We need the housing of the small suction fan in the robot's bin. It holds the motor and guides the air from the impeller toward an exhaust grille at the rear left.

x is forward and y left from the robot's centre, z up from the floor. The fan's axis is upright at (-109.3, 82.3). The impeller is 56 mm across, spans z 46.8 to 54.7 and turns at 10,000 rpm. Air enters from above, through the bin's lid, whose flat underside at z 55.4 closes the housing. The lid has two bosses with 1.75 mm pilots, ending at z 44, at (-136, 57) and (-88.5, 110). The motor hangs below with its face at z 42. It has a 10 mm boss and two M2.5 holes 16 mm apart along x, and weighs 54 g.

The compartment's walls stand at y 50.5 and 115.2 and at x -77.5. Its rear wall is round, 170.2 mm in radius about the robot's centre at the fan's height, and holds the grille, from y 69 to 113 and z 22 to 51. The fan should give 4 l/s free. 500,000 a year.

This is an open cup, moulded in PC-ABS without side cores. The lid serves as its roof, which saves a piece.

The cup is 63.6 mm across, about as much as the compartment's width allows. A true spiral has no room there. Instead I set a round wall 1.2 mm off the fan's axis, toward the rear left. The gap round the impeller then grows from about 1 to 3 mm toward the outlet. The outlet is a gap of 110 degrees in the wall, facing the grille, and the air cools the motor on its way out.

The floor is 2 mm thick, from z 42 to 44. The motor's boss centres in it, and two M2.5 screws go in from inside, under the impeller. Two ears as thick as the floor meet the lid's bosses at z 44, so two screws from below hold fan and motor together.

The model, in OpenSCAD:

```openscad
// Fan scroll.

$fn = 192;

THIN = 2.0;  // small housings and ribs that carry load
DRAFT = 1.0;
DEEP_DRAFT = 0.6;  // tall hidden walls
THIN_COVE = 0.9;
SMALL_CLEAR = 2.7;
CAN_BOSS = 10;
CAN_SCREWS = 8;
LID_Z = 55.4;
FAN = [-109.3, 82.3];
SCROLL_D = 63.6;
SCROLL_Z = 42;
SCROLL_SCREWS = [[-136, 57], [-88.5, 110]];
EPS = 0.01;

function polar(r, angle, about = [0, 0]) = about + r * [cos(angle), sin(angle)];
function slope(height, draft = DRAFT) = height * tan(draft);
function bearing(a, b) = atan2(b[1] - a[1], b[0] - a[0]);

SCROLL_AT = polar(1.2, 145, FAN);  // off centre: the gap round the impeller widens toward the outlet
FAN_MOTOR_SCREWS = [for (s = [1, -1]) polar(s * CAN_SCREWS, 0, FAN)];
FLOOR_Z = SCROLL_Z + THIN;

// A round pad that narrows by the draft toward its top.
module pad(r, height, draft = DRAFT) {
    cylinder(h = height, r1 = r, r2 = r - slope(height, draft));
}

module ear(p) {
    hull() {
        translate([p[0], p[1], SCROLL_Z]) pad(3.2, THIN);
        translate(concat(polar(26, bearing(FAN, p), FAN), SCROLL_Z)) pad(5, THIN);
    }
}

// The room for the impeller, with a cove round its floor.
module scroll_pocket() {
    r = SCROLL_D / 2 - 1.6;
    cove_z = FLOOR_Z + THIN_COVE;
    cove_x = r - slope(LID_Z - cove_z, DEEP_DRAFT) - THIN_COVE / cos(DEEP_DRAFT);
    steps = 16;
    translate(SCROLL_AT)
        rotate_extrude()
            polygon(concat(
                [[0, FLOOR_Z]],
                [for (k = [0:steps])
                    polar(THIN_COVE, -90 + (90 - DEEP_DRAFT) * k / steps, [cove_x, cove_z])],
                [[r + slope(EPS, DEEP_DRAFT), LID_Z + EPS], [0, LID_Z + EPS]]
            ));
}

module outlet_sector() {
    polygon(concat([[0, 0]], [for (k = [0:4]) polar(40, 100 + 110 * k / 4)]));
}

// Opens the wall down to the floor, and narrows toward the floor.
module scroll_outlet() {
    translate(FAN)
        hull() {
            translate([0, 0, LID_Z])
                linear_extrude(EPS) outlet_sector();
            translate([0, 0, FLOOR_Z])
                linear_extrude(EPS)
                    offset(delta = -slope(LID_Z - FLOOR_Z, DEEP_DRAFT)) outlet_sector();
        }
}

module holes(places, d) {
    for (p = places)
        translate([p[0], p[1], SCROLL_Z - EPS])
            cylinder(h = THIN + 2 * EPS, d = d);
}

difference() {
    union() {
        translate([SCROLL_AT[0], SCROLL_AT[1], SCROLL_Z])
            pad(SCROLL_D / 2, LID_Z - SCROLL_Z, DEEP_DRAFT);
        for (p = SCROLL_SCREWS) ear(p);
    }
    scroll_pocket();
    scroll_outlet();
    holes([FAN], CAN_BOSS + 0.1);
    holes(FAN_MOTOR_SCREWS, 2.8);
    holes(SCROLL_SCREWS, SMALL_CLEAR);
}
```
